Design the pivot housing at the wheel end of a welded suspension wishbone. It swings between the two cheeks of the wheel carrier, which stand 80 mm apart, and turns on two plastic bushes, one pressed in from each end. A bush is 22.08 mm outside and 20 mm long, with a flange 28 mm across and 2 mm thick that runs against the cheek; inside it is an 18 mm steel tube. Two 25 mm tubular legs are welded to the housing, 18 mm to either side of its middle. The joint carries up to 5.7 kN across its axis and swings 12.5 degrees each way, in sand and mud. Yearly need: 240.

Length comes first. The cheeks are 80 mm apart and the two flanges take 4 mm. At 75.4 mm the sleeve leaves 0.6 mm of end play, so the joint swings freely but cannot wander.

I start from S355 tube, 30 mm outside with a 4.5 mm wall, which welds readily to the legs. Its 21 mm bore is bored out to 22 mm at each end, so only 0.5 mm a side is removed and 4 mm of wall remains round each bush. The bush's extra 0.08 mm gives the press fit. The legs' welds lie over these seats and can shrink them by as much again, so both seats are bored only after the legs are welded on.

The seats are 22 mm deep for a 20 mm bush. The flange therefore always lands on the sleeve's end face before the bush can touch the step inside.

The 5.7 kN spreads over two bushes of 18 × 20 mm, or 7.9 MPa, which suits a plain plastic bearing. The seats stay free of paint, because a film there would spoil the fit.

The model, in FreeCAD:

```python
"""Outer sleeve."""

import FreeCAD as App
import Part
from FreeCAD import Vector

Z = Vector(0, 0, 1)
BOTH = (-1, 1)
SLEEVE_D = 30
SLEEVE_BORE = 22
OUTER_SLEEVE_L = 75.4
BUSH_L = 20


def rods(points, way, diameter, length):
    """Cylinders that start at the points."""
    return [Part.makeCylinder(diameter / 2, length, p, way) for p in points]


SLEEVE_WALL, SLEEVE_SEAT = 4.5, BUSH_L + 2
length = OUTER_SLEEVE_L

base = Vector(0, 0, -length / 2)
tube = Part.makeCylinder(SLEEVE_D / 2, length, base)
tube = tube.cut(Part.makeCylinder(SLEEVE_D / 2 - SLEEVE_WALL, length, base))
for s in BOTH:
    tube = tube.cut(rods([Vector(0, 0, s * length / 2)], Z * -s, SLEEVE_BORE, SLEEVE_SEAT))

result = tube.removeSplitter()
Part.show(result)
```
